Third reduction wheel of a mini servo. Heights are in mm from the shoulder of the pinion that it is pressed on.

- Pinion: 15 teeth, module 0.3, 20°, shifted outward by 0.5 module, each tooth thinned by 0.015 at the pitch circle, turned down to 4.7 diameter for 2.1 above the shoulder.
- Driven by a nine-tooth pinion, module 0.3, 20°, shifted outward by 0.5 module, 6.6 away, teeth from -2.1 to 2.1.
- On the other side, 8.55 away, stands the output shaft, 4.6 in diameter here. In assembly the wheel drops past a collar whose flat is 3.05 from that shaft's axis.
- The output wheel turns below -0.45; a fixed thrust face lies at 2.2.
- It carries 0.27 N m at stall, in both directions, at up to 234 rpm, greased.
- Make 20,000 a year.

Two neighbours pin down the diameter. The 6.6 mm centre distance gives 35 teeth, and the collar leaves a radius of 5.5 mm to drop through. With the teeth shifted inward by 0.5 module, to suit the pinion, the wheel is 10.8 mm across and passes with 0.1 mm to spare.

The load is 0.27 / 0.00525 = 51 N. On a 2 mm face that is 51 / (2 x 0.3) = 85 MPa, and roughly four times that at the tooth roots. Soft titanium would yield, so the wheel is case-hardened 16MnCr5.

A plain disc 2 mm thick uses the height and stays 0.2 mm under the thrust face. Its hole copies the pinion's turned-down teeth, 0.01 mm tight, and drives by shape. I turn it from bar, broach the hole and hob the teeth from it, so that they run true.

CAD program (CadQuery, mm):

```python
"""Wheel 3."""

from math import acos, cos, pi, radians, sin, tan
import cadquery as cq

MESH_3, MESH_4 = (9, 35, 0.5, 0.02), (15, 42, 0.5, 0.03)
MODULE = 0.3
PRESSURE_ANGLE, PINION_TIP = 20, 1.4  # pinions are shifted out, and topped so many modules above the pitch circle; wheels are shifted in
STUB_GRIP = 0.01


def pinion(mesh):
    return mesh[0], mesh[2], PINION_TIP - mesh[2], mesh[3] / 2


def wheel(mesh):
    return mesh[1], -mesh[2], 1, mesh[3] / 2


def tip_d(teeth):
    count, shift, addendum, _ = teeth
    return MODULE * (count + 2 * shift + 2 * addendum)


def root_d(teeth):
    count, shift, *_ = teeth
    return MODULE * (count + 2 * shift - 2.5)


GEAR_3 = dict(pinion=pinion(MESH_4), wheel=wheel(MESH_3), face=2, seat=(3.6, 2, 4.7))


def tooth_outline(teeth, grip=0):
    """Involute spur teeth (number, shift, addendum, thinning), one of them centred on +x."""
    count, shift, _, thinning = teeth
    alpha, pitch_r = radians(PRESSURE_ANGLE), MODULE * count / 2
    base_r, tip_r, root_r = pitch_r * cos(alpha), tip_d(teeth) / 2, root_d(teeth) / 2
    thickness = MODULE * (pi / 2 + 2 * shift * tan(alpha)) - thinning - grip

    def half_angle(r):
        roll = acos(min(base_r / r, 1))
        return thickness / (2 * pitch_r) + tan(alpha) - alpha - tan(roll) + roll

    def at(k, r, side):
        angle = 2 * pi * k / count + side * half_angle(r)
        return r * cos(angle), r * sin(angle)

    start_r = base_r if base_r > root_r + 0.1 * MODULE else root_r
    middle_r = (start_r + tip_r) / 2
    gap = 2 * pi / count / half_angle(root_r)
    outline = cq.Workplane("XY").moveTo(*at(0, root_r, -1))
    for k in range(count):
        if start_r > root_r:
            outline = outline.lineTo(*at(k, start_r, -1))
        outline = (
            outline.threePointArc(at(k, middle_r, -1), at(k, tip_r, -1))
            .threePointArc(at(k, tip_r, 0), at(k, tip_r, 1))
            .threePointArc(at(k, middle_r, 1), at(k, start_r, 1))
        )
        if start_r > root_r:
            outline = outline.lineTo(*at(k, root_r, 1))
        outline = outline.threePointArc(at(k, root_r, gap / 2), at(k, root_r, gap - 1))
    return outline.close()


def stub_socket(gear):
    """The wheel's hole: the pinion's stub teeth, less the interference."""
    _, length, diameter = gear["seat"]
    stub = cq.Workplane("XY").circle((diameter - STUB_GRIP) / 2).extrude(length)
    return tooth_outline(gear["pinion"], STUB_GRIP).extrude(length).intersect(stub)


gear = GEAR_3

result = tooth_outline(gear["wheel"]).extrude(gear["face"]).cut(stub_socket(gear))
```
